This part carries a contactor's 230 V coil and also holds its iron core down. Heights are from the core's yoke; lengths run from the coil's centre along the stack.

- Core: 18 x 30 mm centre leg, outer legs 48 mm apart inside. An equal leg of the armature dips in from above.
- Winding: 1,450 turns of 0.3 mm wire, 17 mm high, 10.5 mm deep.
- Return spring: 41 mm outside, seated at height 21.5, pressing up to 48 N.
- Housing ribs press down at height 3, on the centreline, 30 to 55 mm out at both ends.
- The base has end slots 30.8 mm wide, 133 mm apart outside.
- Two terminal tags, 10 mm wide and 3 mm thick, lie at height 3, 7.5 mm either side of centre, at one end. Each has a 3.3 mm locating hole at 50 mm and an M3 screw at 62 mm, whose tip reaches height 0. The housing's end wall, 53.5 to 56 mm out, crosses the tags 0.1 mm above them.

The shut magnet lifts the core with about 170 N. Expect over 110 °C at the iron. Fingers must not reach the tags. 2,000 a year.

Heat, live parts and a steady load together call for a glass-filled, flame-retardant plastic: PBT-GF30 V0, injection moulded. Two slides form the winding space between the cheeks.

A 3 mm foot plate, 30 mm wide, lies on the yoke and in the base's slots; at the tags it runs on 18.5 mm beyond the base. The housing's ribs press on its two tongues, so the core is held without screws. The spring takes 48 N of the 170 N lift, and the tongues share the rest, about 60 N each.

The tube is 22.4 x 34.4 mm outside. Its tapered bore keeps at least 0.75 mm round the legs. The cheeks are 46 x 58 mm: 1 mm clear of the outer legs and 1.3 mm beyond the winding. The upper one is 1.5 mm thick, backed by the winding, and seats the spring.

At one end, 3 mm pegs locate the tags. Walls 25 mm high stand beside the screws, and 3.4 mm holes clear the screw tips.

The walls keep fingers off by their height and by running out to 85 mm from the centre. The slots between them are 10.4 mm wide at the floor, 10.8 mm at the top, and open above and at the end, so the tapered tip of the standard test finger (IEC 60529) can enter about 15 mm. The screw heads lie 19.6 mm deep and the tags' ends 18.5 mm, out of its reach. Walls 12 mm high that end at 71 mm would let the finger in about 14 mm, with the heads only 6.6 mm deep and the tags' ends 4.5 mm.

The model, in CadQuery:

```python
"""Bobbin. Holds the core down; two ribs of the housing bear on its tongues.

Z counts from the underside of the contactor's base; the yoke, the brief's height 0, is at BOBBIN_Z.
"""

import cadquery as cq

DRAFT = 0.5
FOOT_L = 133
BASE_H = 16
FOOT_Y = 62
STACK = 30
CENTRE_LEG = 18
YOKE = 9
CORE_Z = 4
BOBBIN_Z = CORE_Z + YOKE
COIL_H = 17
CHEEK = (46, STACK + 28, 4)
CHEEK_T = 1.5
TONGUE_W = 30
BOBBIN_TUBE, COIL_Z = (CENTRE_LEG + 4.4, STACK + 4.4, 1.5), BASE_H
TAG_XS = (-7.5, 7.5)
TAG_W = 10
TAG_T = 3
TAG_PEG_Y = 50
SPRING_Z = COIL_Z + COIL_H + CHEEK_T


def level(z):
    """A horizontal workplane at height z."""
    return cq.Workplane("XY", origin=(0, 0, z))


def rounded_block(size, start, end):
    """A block (w, h, r) with rounded upright edges."""
    w, h, r = size
    return level(start).rect(w, h).extrude(end - start).edges("|Z").fillet(r)


bobbin = level(BOBBIN_Z).rect(TONGUE_W, FOOT_L).extrude(BASE_H - BOBBIN_Z)

# walls beside the tags' screws, high and long enough to keep fingers off
guard = (
    level(BOBBIN_Z)
    .center(0, FOOT_Y + 9)
    .rect(TONGUE_W, 28)
    .extrude(BASE_H + 25 - BOBBIN_Z, taper=1)
)

bobbin = (
    bobbin.union(guard)
    .union(rounded_block(CHEEK, BOBBIN_Z, COIL_Z))
    .union(rounded_block(BOBBIN_TUBE, COIL_Z, SPRING_Z))
    .union(rounded_block(CHEEK, SPRING_Z - CHEEK_T, SPRING_Z))
)

core_pocket = (
    level(BOBBIN_Z)
    .rect(CENTRE_LEG + 1.9, STACK + 1.9)
    .extrude(SPRING_Z - BOBBIN_Z, taper=DRAFT)
)
tag_pockets = (
    level(BASE_H)
    .pushPoints([(x, FOOT_Y + 7) for x in TAG_XS])
    .rect(TAG_W + 0.4, 34)
    .extrude(25, taper=-DRAFT)
)
bobbin = bobbin.cut(core_pocket).cut(tag_pockets)

# the housing's wall keeps the tags on these pegs
pegs = (
    level(BASE_H)
    .pushPoints([(x, TAG_PEG_Y) for x in TAG_XS])
    .circle(3 / 2)
    .extrude(TAG_T)
)
tag_holes = (
    level(BOBBIN_Z)
    .pushPoints([(x, FOOT_Y) for x in TAG_XS])
    .circle(3.4 / 2)
    .extrude(BASE_H - BOBBIN_Z)
)
bobbin = bobbin.union(pegs).cut(tag_holes)

result = bobbin
```
